- Cross frame in a drone's fuselage, behind the wing's joiners. It ties two spar cheeks and an avionics tray to the lower shell.
- Datum: z up from the shells' parting plane, x from the centreline. Front face at y 240.
- Fuselage there: half width 67, height 67 above and 84 below, superellipse of exponent 2.4, drawn in by 0.026 per mm of height, narrowing aft. Shell 1.35 thick.
- Seam tape 0.4 thick lies inside the shell, 7 to each side of the parting plane.
- Tray: 3 thick, top face at z -8, tab 30 wide on the centreline.
- Cheeks: 3 thick, inner faces at x ±44, tabs 15 high centred at z -30 and 15.
- Power and signal leads pass above and below the tray. A hatch overhead must give access.
- Load: about 40 N at a 3 g pull-up.
- 300 a year.

This is a flat frame with slots, so it is laser-cut from 3 mm plywood: light, stiff across the fuselage and easily bonded.

The outline is taken at the plate's narrower, rear face and leaves 0.15 mm for glue inside the shell. Its sides are cut flat to clear the seam tape. The plate stops at z 36, which leaves the space under the hatch open.

Slots for the tray and cheeks have 0.15 mm of play all round, so the deck goes together dry and squares itself before bonding. Two windows let the leads through and save mass: 76 mm wide above the tray, 72 mm below. The bar between them is 15 mm high and keeps nearly 6 mm on each side of the tray's slot. With 40 N shared by four cheek tabs, the frame is governed by handling and not by strength.

The part in CadQuery (millimetres):

```python
"""Rear bulkhead, drawn flat: x from the centreline, y up from the parting plane (the brief's z), z forward from the rear face at the brief's y 243."""

import math
import cadquery as cq

SIDES = (1, -1)  # left, right
BOND = 0.15  # glue line
PLY = 3  # ribs, webs, bulkheads and trays
TAPE_T, TAPE_LAP = 0.4, 7  # glass tape behind the butt seams: its thickness, and its lap on each half
POD_WALL, POD_DRAFT = 1.35, 0.026
POD_ROOM = POD_WALL + BOND
NOSE_Y, TAIL_END_Y = -362, 834
POD_ROWS = [  # y, half width, top, bottom, fullness
    (-365, 7, 7, 7, 2), (NOSE_Y, 11, 11, 11, 2), (-345, 28, 23, 25, 2.1), (-315, 47, 38, 43, 2.25), (-270, 64, 55, 60, 2.4),
    (-200, 77, 72, 79, 2.4), (-100, 83, 84, 94, 2.4), (0, 82, 85, 98, 2.4), (120, 77, 78, 95, 2.4), (240, 67, 67, 84, 2.4),
    (380, 54, 52, 65, 2.3), (520, 43, 39, 49, 2.2), (650, 32, 29, 35, 2.1), (TAIL_END_Y, 20, 20, 20, 2), (838, 19.8, 19.8, 19.8, 2)]
REAR_BULKHEAD_Y = 240
AVIONICS_DECK = -8
TAB_W, TAB_PLAY = 30, 0.15
CHEEK_X, CHEEK_TABS = 44, (-30, 15)


def between(rows, x):
    """The row at x, on smooth curves through the given rows."""
    k = min(max(sum(r[0] <= x for r in rows) - 1, 0), len(rows) - 2)
    h = rows[k + 1][0] - rows[k][0]
    t = (x - rows[k][0]) / h

    def slope(i, c):
        a, b = rows[max(i - 1, 0)], rows[min(i + 1, len(rows) - 1)]
        if i in (0, len(rows) - 1):
            return (b[c] - a[c]) / (b[0] - a[0])
        before, after = rows[i][0] - a[0], b[0] - rows[i][0]
        return ((rows[i][c] - a[c]) / before * after + (b[c] - rows[i][c]) / after * before) / (before + after)

    return [(1 + 2 * t) * (1 - t) ** 2 * rows[k][c] + t * (1 - t) ** 2 * h * slope(k, c) + t * t * (3 - 2 * t) * rows[k + 1][c] + t * t * (t - 1) * h * slope(k + 1, c) for c in range(1, len(rows[0]))]


def inside(rows, x, wall):
    """Half width, top, bottom and fullness of a body at x, a wall's thickness under its skin."""
    row, ahead = between(rows, x), between(rows, x + 0.1)
    return [v - wall * math.hypot(1, (a - v) * 10) for v, a in zip(row[:3], ahead)] + [row[3]]


def arch(half, high, n, draft=0.0, steps=16):
    """Half a superellipse, from +half over high to -half."""
    points = []
    for k in range(steps + 1):
        c, s = math.cos(k * math.pi / steps), abs(math.sin(k * math.pi / steps))
        r = (abs(c) ** n + s ** n) ** (-1 / n)
        points.append(((half - draft * abs(high) * s * r) * c * r, high * s * r))
    return points


def pod_arch(y, side, wall):
    half, top, bottom, n = inside(POD_ROWS, y, wall)
    return arch(half, top if side > 0 else -bottom, n, POD_DRAFT)


def pod_x(y, z, wall=0.0):
    half, top, bottom, n = inside(POD_ROWS, y, wall)
    return (half - POD_DRAFT * abs(z)) * max(1 - (abs(z) / (top if z > 0 else bottom)) ** n, 0) ** (1 / n)


def pod_section(y, thickness=PLY):
    """The plate that fits inside both shells from y to y + thickness."""
    y = min((y, y + thickness), key=lambda v: between(POD_ROWS, v)[0])
    upper, lower = pod_arch(y, 1, POD_ROOM), pod_arch(y, -1, POD_ROOM)[::-1]
    return (
        cq.Workplane("XY")
        .spline(upper, parameters=list(range(len(upper))))
        .spline(lower, parameters=list(range(len(lower))))
        .close()
        .extrude(thickness)
    )


def tape_line(y0, y1):
    """Half the width that a frame from y0 to y1 leaves between the seam tapes."""
    return min(pod_x(y, TAPE_LAP, POD_ROOM + TAPE_T) for y in (y0, y1)) - 0.1


y = REAR_BULKHEAD_Y
top = 36
bottom = -110
windows = [(76, -2, 28), (72, -66, -17)]

plate = pod_section(y).intersect(
    cq.Workplane("XY")
    .center(0, (top + bottom) / 2)
    .rect(2 * tape_line(y, y + PLY), top - bottom)
    .extrude(PLY)
)

for width, z0, z1 in windows:
    plate = plate.cut(
        cq.Workplane("XY")
        .center(0, (z0 + z1) / 2)
        .rect(width, z1 - z0)
        .extrude(PLY)
        .edges("|Z")
        .fillet(min(width, z1 - z0) * 0.3)
    )

deck_slot = (
    cq.Workplane("XY")
    .center(0, AVIONICS_DECK - PLY / 2)
    .rect(TAB_W + 2 * TAB_PLAY, PLY + 2 * TAB_PLAY)
    .extrude(PLY)
)
cheek_slots = (
    cq.Workplane("XY")
    .pushPoints([(s * (CHEEK_X + PLY / 2), z) for s in SIDES for z in CHEEK_TABS])
    .rect(PLY + 2 * TAB_PLAY, TAB_W / 2 + 2 * TAB_PLAY)
    .extrude(PLY)
)

result = plate.cut(deck_slot).cut(cheek_slots)
```
